A servo's case, 40.5 x 20.5 mm, needs a cover to close its underside, hold the circuit board and clamp the lead. Measured from the joint's middle, x toward the lead, a motor 17 mm across at x -9.75 reaches 3.3 mm down, with a 6 mm tail and two solder tags at (-4.75, ±5.2) reaching 4.3 mm; the board, 1 mm thick and 16.9 mm wide, starts at x -0.9 with its underside 0.3 mm down, and is pushed toward the motor by the lead's rubber grommet, whose free neck is 6.1 x 3.5 mm, centred 1.55 mm down in the end wall. Four 2 mm screws at (±17.7, ±7.6), with heads 3.5 mm across and 1 mm high, must lie flush, and the metal case above has a rebate of 38.9 x 18.9 mm, 0.8 mm deep; 30,000 covers a year are used in dry, dusty rooms.

I mould it in PA6-GF30, with every inside feature open toward the rim so that the tool needs no slides.

The cover is 5.5 mm high with a 1.8 mm floor. Only the motor's tail and tags need more depth, so they get local wells that leave 1 mm of floor and 0.2 mm of clearance. Lowering the whole floor would weaken it for no gain.

Four small ledges carry the board by its long edges. Two fences at x -0.9 take the grommet's push. The notch for the grommet is 5.7 x 3.1 mm, so closing the case squeezes the neck by 0.2 mm a side and clamps the lead.

Tongues 0.7 mm high enter the metal case's rebate and stop short of the screws and the notch. The screw recesses are 1 mm deep, so the heads lie flush. The gate is in the middle of the sole, in a plain dimple 0.6 mm deep. It breaks off at the dimple's floor, so a stub of up to 0.6 mm stays inside the sole. On a pip level with the sole, any stub would stand proud and could make the servo rock.

The part in CadQuery (millimetres):

```python
"""Bottom cover. The origin is the middle of the sole, with z up, so the joint lies at z = 5.5."""

import math

import cadquery as cq

LENGTH, WIDTH, CORNER_R = 40.5, 20.5, 0.7
BOTTOM_H = 5.5
DRAFT = 0.6
LEAD_IN = 0.3
JOINT_PLAY = 0.1
TONGUE = 0.7
TONGUE_LEAD = 0.2
REBATE_DEPTH = 0.8
REBATE_LIP = 0.8
ROOM_CORNER_R, ROOM_FLOOR_R = 0.5, 0.35
TONGUE_GAP = 2.6  # tongues end this far from the case screws
CASE_WALL = REBATE_LIP + JOINT_PLAY + TONGUE
SCREW_X, SCREW_Y = 17.7, 7.6
SCREW_HOLE = 2.3
SCREW_BOSS_R = 2.1
CASE_SCREWS = [(i * SCREW_X, j * SCREW_Y) for i in (-1, 1) for j in (-1, 1)]
MODULES = (0.3, 0.3, 0.3, 0.4)
PINION_TEETH = (10, 13, 11, 13)
WHEEL_TEETH = (50, 47, 49, 42)
CENTRES = [m * (pinion + wheel) / 2 for m, pinion, wheel in zip(MODULES, PINION_TEETH, WHEEL_TEETH)]
OUTPUT_X = LENGTH / 2 - 10
CENTRE_X = OUTPUT_X - CENTRES[3]
MOTOR_X = CENTRE_X - CENTRES[0]
MOTOR_L = 18
MOTOR_H = 19.2
MOTOR_TAIL_D = 6
MOTOR_TAG_X = 5
MOTOR_TAG_Y = 5.2
BEVEL_W, BEVEL_H = 1.25, 1.7
BOTTOM_FLOOR = 1.8
RECESS_DEPTH, RECESS_R = 1, 2.6
GATE_D, GATE_DEPTH = 2.4, 0.6
LEDGE_XS, LEDGE_W, LEDGE_L, FENCE = (1, 13), 1, 0.8, 1  # carry the board
WELL_H, WELL_PLAY, WELL_L, WELL_W = MOTOR_H - MOTOR_L - 0.2, 0.5, 4.4, 2.8  # wells in the floor for the motor's tail, tags and wires
NOTCH_LEAD = 0.5
BOARD_T = 1
BOARD_X0 = -0.9
BOARD_PLAY = 0.1  # between the bottom cover's ledges and the middle case
BOARD_H = BOTTOM_H + REBATE_DEPTH - BOARD_PLAY - BOARD_T
LEAD_H = 3.95
NECK_W = 5.7
NECK_HIGH = 2 * (BOTTOM_H - LEAD_H)


def at(height):
    """A workplane at a height above the sole."""
    return cq.Workplane("XY", origin=(0, 0, height))


def rounded_rectangle(length, width, radius):
    return cq.Sketch().rect(length, width).vertices().fillet(radius).reset()


def corner_pads(radius, height):
    """Four squares, each rounded about its case screw, that run out past the corners of the case."""
    side = 4 * radius
    return (
        at(0)
        .rarray(2 * (SCREW_X + radius), 2 * (SCREW_Y + radius), 2, 2)
        .rect(side, side)
        .extrude(height)
        .edges("|Z")
        .fillet(radius)
    )


def room_outline(wall, boss_r):
    """The inside of a case layer, with a screw boss in each corner."""
    side = 4 * boss_r
    return (
        cq.Sketch()
        .rect(LENGTH - 2 * wall, WIDTH - 2 * wall)
        .push([(i * (SCREW_X + boss_r), j * (SCREW_Y + boss_r)) for i in (-1, 1) for j in (-1, 1)])
        .rect(side, side, mode="s")
        .reset()
        .vertices("not(<X or >X or <Y or >Y)")
        .fillet(boss_r)
        .reset()
        .vertices("<X or >X or <Y or >Y")
        .fillet(ROOM_CORNER_R)
        .reset()
    )


def tongues(height, inset, end_gap):
    """Straight tongues along the four walls, with lead-ins, which register one layer in the next."""
    x = (LENGTH - TONGUE) / 2 - inset
    y = (WIDTH - TONGUE) / 2 - inset
    outline = (
        cq.Sketch()
        .push([(0, -y), (0, y)])
        .rect(2 * (SCREW_X - TONGUE_GAP), TONGUE)
        .reset()
        .push([(-x, 0), (x, 0)])
        .rect(TONGUE, 2 * (SCREW_Y - TONGUE_GAP))
        .reset()
        .push([(LENGTH / 2, 0)])
        .rect(end_gap, end_gap, mode="s")
        .reset()
    )
    return at(BOTTOM_H).placeSketch(outline).extrude(height, taper=DRAFT).edges(">Z").chamfer(TONGUE_LEAD)


cover = at(BOTTOM_H).placeSketch(rounded_rectangle(LENGTH, WIDTH, CORNER_R)).extrude(BEVEL_H - BOTTOM_H, taper=DRAFT)
lean = (BOTTOM_H - BEVEL_H) * math.tan(math.radians(DRAFT))
sole = rounded_rectangle(LENGTH - 2 * BEVEL_W, WIDTH - 2 * BEVEL_W, CORNER_R / 2)
rim = rounded_rectangle(LENGTH - 2 * lean, WIDTH - 2 * lean, CORNER_R - lean)
bevel = at(0).placeSketch(sole, rim.moved(cq.Location(cq.Vector(0, 0, BEVEL_H)))).loft(ruled=True)
cover = cover.union(bevel).cut(corner_pads(RECESS_R, RECESS_DEPTH))

# Dimple round the gate, which breaks off at the dimple's floor
dimple = (
    cq.Workplane("XZ")
    .polyline([(0, 0), (GATE_D / 2, 0), (GATE_D / 2 - GATE_DEPTH / 3, GATE_DEPTH), (0, GATE_DEPTH)])
    .close()
    .revolve(360, (0, 0, 0), (0, 1, 0))
)
cover = cover.cut(dimple)

# Tray, tongues, and the ledges and fences that hold the board
tray = (
    at(BOTTOM_H)
    .placeSketch(room_outline(CASE_WALL, SCREW_BOSS_R))
    .extrude(BOTTOM_FLOOR - BOTTOM_H, taper=DRAFT)
    .edges("<Z")
    .fillet(ROOM_FLOOR_R)
)
well_x = MOTOR_X + MOTOR_TAG_X - 2 * WELL_PLAY + WELL_L / 2
well_outline = (
    cq.Sketch()
    .push([(well_x, j * (MOTOR_TAG_Y + WELL_PLAY / 2)) for j in (-1, 1)])
    .rect(WELL_L, WELL_W)
    .reset()
    .vertices()
    .fillet(WELL_PLAY)
    .reset()
    .push([(MOTOR_X, 0)])
    .circle(MOTOR_TAIL_D / 2 + WELL_PLAY)
    .reset()
)
wells = at(BOTTOM_FLOOR).placeSketch(well_outline).extrude(WELL_H - BOTTOM_FLOOR, taper=DRAFT)
cover = cover.cut(tray).cut(wells)
cover = cover.union(tongues(REBATE_DEPTH - JOINT_PLAY, REBATE_LIP + JOINT_PLAY, NECK_W + 2 * NOTCH_LEAD))

wall_y = WIDTH / 2 - CASE_WALL
ledges = (
    at(BOTTOM_FLOOR)
    .pushPoints([(x, j * wall_y) for x in LEDGE_XS for j in (-1, 1)])
    .rect(LEDGE_W, 2 * LEDGE_L)
    .extrude(BOARD_H - BOTTOM_FLOOR, taper=DRAFT)
)
fences = (
    at(BOTTOM_FLOOR)
    .pushPoints([(BOARD_X0 - FENCE / 2, j * (wall_y - FENCE / 2)) for j in (-1, 1)])
    .rect(FENCE, 2 * FENCE)
    .extrude(BOTTOM_H + REBATE_DEPTH / 2 - BOTTOM_FLOOR, taper=DRAFT)
    .edges(">Z")
    .chamfer(LEAD_IN)
)
cover = cover.union(ledges).union(fences)

# Notch for the grommet, with a lead-in that the flange covers
notch = at(BOTTOM_H).center(LENGTH / 2, 0).rect(NECK_W, NECK_W).extrude(-NECK_HIGH, taper=DRAFT)
notch_lead = (
    at(BOTTOM_H)
    .center(LENGTH / 2, 0)
    .rect(NECK_W, NECK_W + 2 * NOTCH_LEAD)
    .extrude(-2 * NOTCH_LEAD, taper=30)
)
cover = cover.cut(notch).cut(notch_lead)
cover = cover.cut(at(0).pushPoints(CASE_SCREWS).circle(SCREW_HOLE / 2).extrude(BOTTOM_H))

result = cover
```
